- This part carries the stroke of a thermostat's capsule to its switch, about doubled.
- Datum: capsule axis x = y = 0, part's underside z = 0.
- Capsule: presses down on an M2.5 x 5 adjusting screw at the datum, with up to 18 N. Its edge, 10 mm in radius, hangs 3.4 mm above the underside.
- Fulcrum: a 1.5 mm pin along x at y = -5.75, above the part.
- Body: slots 2.2 mm wide at the pin's y, from x = ±9 to ±11.1, locate the part. A passage 9 mm wide at y = -11 leads to the switch.
- Springs: two, 11 N each, pushing up at x = ±5, y = -4.5; 4.3 mm inside.
- Plastic pusher: two 1.5 mm pins at y = -15 and -19; load up to 6.5 N at y = -17.
- Rocks from -3 to +6 degrees.
- 300,000 a year, dry air.

Steel DC01 sheet, 1.2 mm thick, pierced, formed and blanked in a die and zinc plated, gives a stiff flat lever at low cost. The pin 5.75 mm from the capsule and the pusher 11.25 mm from the pin give a ratio of 1.96.

The outline follows its neighbours. Wings 17 mm across cover both springs, and 2 mm ears reach into the body's slots with 0.1 mm play on each side. The nose narrows to 5.6 mm for the 9 mm passage. At the nose's root, 7 mm from the pusher, 6.5 N makes 46 N mm, or about 34 MPa.

Sheet alone is too thin for the adjusting screw, so a drawn collar adds 1 mm above it, for 2.2 mm of thread. Half-sheared pegs, 4 mm across and 0.6 mm high, centre the springs without extra pieces. Two 1.6 mm holes take the pusher's pins.

The model, in CadQuery:

```python
"""Lever. The springs hold it up against the fulcrum pin and the capsule, and its nose rises twice as far as the button falls.
At 5.8 N on the pusher it leaves the pin and sinks on the springs, so that a knob turned down on a hot tub can't overbend the snap spring."""

import cadquery as cq

PLAY = 0.1
ROOM_FRONT = -11
LUG_W = 7
SLIT = 1
LEG_W = 2.5
BOSS_H = 0.6
LEG_Y = (LUG_W + LEG_W) / 2 + SLIT
LEVER_T = 1.2
NOSE_W = 5.6
TAIL_Y = 3.8
NOSE_Y = -21.4
WING_X, WING_FRONT, WING_BACK, EAR_X, EAR_W = 8.5, -8.2, -1.5, 11, 2
SCREW_D = 2.5
SCREW_COLLAR = 1
SPRING_X = 5
SPRING_Y = -4.5
SPRING_PEG = 4
PIN_D = 1.5
PIN_Y = 2
PIVOT_Y = -LEG_Y
BLADE_Y = -17


LEVER_SIDE = [(NOSE_W / 2, TAIL_Y), (WING_X, WING_BACK), (WING_X, PIVOT_Y + EAR_W / 2), (EAR_X, PIVOT_Y + EAR_W / 2), (EAR_X, PIVOT_Y - EAR_W / 2),
              (WING_X, PIVOT_Y - EAR_W / 2), (WING_X, WING_FRONT), (NOSE_W / 2, ROOM_FRONT + 1), (NOSE_W / 2, NOSE_Y)]

lever = (
    cq.Workplane("XY")
    .polyline([(-x, y) for x, y in LEVER_SIDE] + LEVER_SIDE[::-1])
    .close()
    .extrude(LEVER_T)
    .edges("|Z")
    .fillet(LEVER_T / 2)
)
lever = (
    lever.faces(">Z")
    .workplane(origin=(0, 0, 0))
    .pushPoints([(0, BLADE_Y - PIN_Y), (0, BLADE_Y + PIN_Y)])
    .hole(PIN_D + PLAY)
)
lever = (
    lever.faces(">Z")
    .workplane(origin=(0, 0, 0))
    .circle((SCREW_D + LEVER_T) / 2)
    .extrude(SCREW_COLLAR)
    .faces(">Z")
    .workplane(origin=(0, 0, 0))
    .hole(SCREW_D)
)

# half-sheared pegs centre the springs
springs = [(-SPRING_X, SPRING_Y), (SPRING_X, SPRING_Y)]
pegs = cq.Workplane("XY").pushPoints(springs).circle(SPRING_PEG / 2).extrude(-BOSS_H)
lever = lever.union(pegs).cut(pegs.translate((0, 0, LEVER_T)))

result = lever
```
